In a servo motor the front ball bearing sits in an aluminium seat that loosens when warm. Something must keep its outer ring pressed against the shoulder in front of it, at every temperature from -20 to 107 °C.

Datum: the shaft's axis and the bearing's rear face.
- The outer ring is 35 mm across and stands 0.2 mm proud of the aluminium round it.
- Three M2.5 threads lie in that aluminium at radius 20.5 mm, at 90, 210 and 330°.
- The shaft's turning collar is 19 mm across, the inner ring 21.4 mm; neither may be touched.
- Behind the bearing there is 2.9 mm of room out to radius 22 mm and 2.3 mm beyond, screw heads included.
- Thrust on the shaft: up to 50 N rearward.
- 20,000 a year.

The ring stands 0.2 mm proud, so a thin plate screwed down round it bends and keeps pressing as the parts grow. That calls for spring steel, and a flat shape at this volume calls for stamping.

I make it 1 mm thick. With a low screw head of 1.4 mm it fits the 2.9 mm of room. The bore is 30.5 mm, so the plate laps the 35 mm ring by 2.25 mm all round and stays far from the turning inner ring and collar.

The plate is a 39 mm circle with three ears of R3.3 round the screws. Their 2.7 mm holes leave 1.95 mm of steel at the edge. Each ear runs into the circle through a 6.6 mm radius, because the bending is greatest near there and a sharp corner would start a crack.

The model, in FreeCAD:

```python
"""Bearing keeper. Clamps the front outer ring to its shoulder, also when the warm seat has let go of it."""

import FreeCAD as App
import Part
from FreeCAD import Vector
from math import acos, cos, degrees, radians, sin

KEEPER_D, KEEPER_BORE, KEEPER_T, KEEPER_EAR_R = 39, 30.5, 1, 3.3
KEEPER_SCREWS = 3
KEEPER_SCREW_R = 20.5
M2_5_HOLE = 2.7


def polar(r, angle):
    return Vector(r * cos(radians(angle)), r * sin(radians(angle)), 0)


KEEPER_ANGLES = [90 + k * 360 / KEEPER_SCREWS for k in range(KEEPER_SCREWS)]
KEEPER_SPOTS = [polar(KEEPER_SCREW_R, a) for a in KEEPER_ANGLES]


def keeper_outline():
    rim_r = KEEPER_D / 2
    fillet_r = 2 * KEEPER_EAR_R

    # The fillet centres lie at this radius, and at this angle to either side of the ear
    centre_r = rim_r + fillet_r
    ear_distance = KEEPER_EAR_R + fillet_r
    spread = degrees(acos((centre_r**2 + KEEPER_SCREW_R**2 - ear_distance**2) / (2 * centre_r * KEEPER_SCREW_R)))
    pitch = 360 / KEEPER_SCREWS

    edges = []
    for angle, spot in zip(KEEPER_ANGLES, KEEPER_SPOTS):
        fillets = []
        for side in (-spread, spread):
            centre = polar(centre_r, angle + side)
            on_rim = polar(rim_r, angle + side)
            on_ear = spot + (centre - spot) * (KEEPER_EAR_R / ear_distance)
            inward = (on_rim + on_ear) * 0.5 - centre
            middle = centre + inward * (fillet_r / inward.Length)
            fillets.append((on_rim, middle, on_ear))
        before, after = fillets
        ear_tip = polar(KEEPER_SCREW_R + KEEPER_EAR_R, angle)

        # Fillet, ear, fillet, then the rim to the next ear
        edges.append(Part.Arc(before[0], before[1], before[2]).toShape())
        edges.append(Part.Arc(before[2], ear_tip, after[2]).toShape())
        edges.append(Part.Arc(after[2], after[1], after[0]).toShape())
        edges.append(Part.Arc(
            after[0],
            polar(rim_r, angle + pitch / 2),
            polar(rim_r, angle + pitch - spread),
        ).toShape())
    return Part.Face(Part.Wire(edges))


keeper = keeper_outline().extrude(Vector(0, 0, KEEPER_T))
keeper = keeper.cut(Part.makeCylinder(KEEPER_BORE / 2, KEEPER_T))
for spot in KEEPER_SPOTS:
    keeper = keeper.cut(Part.makeCylinder(M2_5_HOLE / 2, KEEPER_T, spot))

result = keeper
Part.show(result)
```
